Two hand grips cover the ends of a wagon handle's steel cross bar, 22 mm in diameter and 231 mm long. From the middle of that bar, the joint with the pull bar takes up 17 mm to each side and must stay free, and each end of the bar, 115.5 mm out, must be covered. One hand may pull with 300 N square to the bar, and the grip must not twist or slide off in wet or sandy hands. It stays out in the sun. The yearly quantity is 20,000.

Soft TPE can hold by its own stretch, without glue. The bore is moulded at 20.4 mm, so the 22 mm bar stretches it by 8 %. An 8 mm hole in the closed end lets air out as the grip is pushed on.

The grip is 100 mm long with a 3 mm end wall, so it covers 97 mm of bar and stops 18.5 mm from the middle, clear of the joint. The body is 28 mm across, a wall of 3.8 mm.

Four finger ridges, 4 mm high at 22 mm pitch, run along one side and fade into the body. The palm side has 18 fine grooves, and four more lie near the mouth for the thumb.

Injection moulding suits 20,000 a year. The mould parts through the ridges, and a long core forms the bore.

The model, in FreeCAD:

```python
"""Grip. Along z from its mouth, the finger ridges toward +x."""

import math

import FreeCAD as App
import Part
from FreeCAD import Vector

GRIP_D = 28
GRIP_L = 100
GRIP_BORE = 20.4
GRIP_END = 3
GRIP_HOLE = 8
RIDGES, RIDGE_PITCH, RIDGE_H, GROOVES, GROOVE_PITCH = 4, 22, 4, 18, 4
THUMB_GROOVES, THUMB_PITCH, THUMB_Z = 4, 3, 11.5

Z = Vector(0, 0, 1)


def ridge_section(r):
    tip, fillet = r + 0.5, 2.5
    a = math.atan2(8, 5.5)  # half the angle at the tip
    t = fillet / math.tan(a)
    x, z = tip - t * math.cos(a), t * math.sin(a)
    low, high = Vector(x, 0, -z), Vector(x, 0, z)
    middle = Vector(tip - fillet / math.sin(a) + fillet, 0, 0)
    sides = Part.makePolygon(
        [high, Vector(r - 5, 0, 8), Vector(0, 0, 8), Vector(0, 0, -8), Vector(r - 5, 0, -8), low]
    )
    return Part.Face(Part.Wire([Part.Arc(low, middle, high).toShape()] + sides.Edges))


def half_turn(points):
    """Profile of (y, z) points, turned half way round the z axis."""
    points = [Vector(0, y, z) for y, z in points]
    return Part.Face(Part.makePolygon(points + points[:1])).revolve(Vector(0, 0, 0), Z, 180)


def groove(y, z, size):
    return half_turn([(y + size, z), (y, z + size), (y - size, z), (y, z - size)])


r, drop = GRIP_D / 2, RIDGE_H + 1.5
grip = Part.makeCylinder(r, GRIP_L)
grip = grip.makeFillet(GRIP_END, [e for e in grip.Edges if e.BoundBox.ZMin > GRIP_L - 0.01])

# ribbed patch for the palm
z0, z1 = (GRIP_L - GROOVES * GROOVE_PITCH) / 2, (GRIP_L + GROOVES * GROOVE_PITCH) / 2
grip = grip.cut(half_turn([(r - 0.15, z0), (r + 0.15, z0), (r + 0.15, z1), (r - 0.15, z1)]))
for k in range(GROOVES):
    grip = grip.cut(groove(r, GRIP_L / 2 + (k - (GROOVES - 1) / 2) * GROOVE_PITCH, 0.8))

# ribs for the thumb
for k in range(THUMB_GROOVES):
    grip = grip.cut(groove(-r, THUMB_Z + (k - (THUMB_GROOVES - 1) / 2) * THUMB_PITCH, 0.6))

ridge = ridge_section(r + RIDGE_H - drop).revolve(Vector(0, 0, 0), Z, 360)
for k in range(RIDGES):
    grip = grip.fuse(ridge.translated(Vector(drop, 0, GRIP_L - 9 - k * RIDGE_PITCH)))

grip = grip.cut(Part.makeCylinder(GRIP_BORE / 2, GRIP_L - GRIP_END))
grip = grip.cut(Part.makeCylinder(GRIP_HOLE / 2, GRIP_L))

result = grip.removeSplitter()
Part.show(result)
```
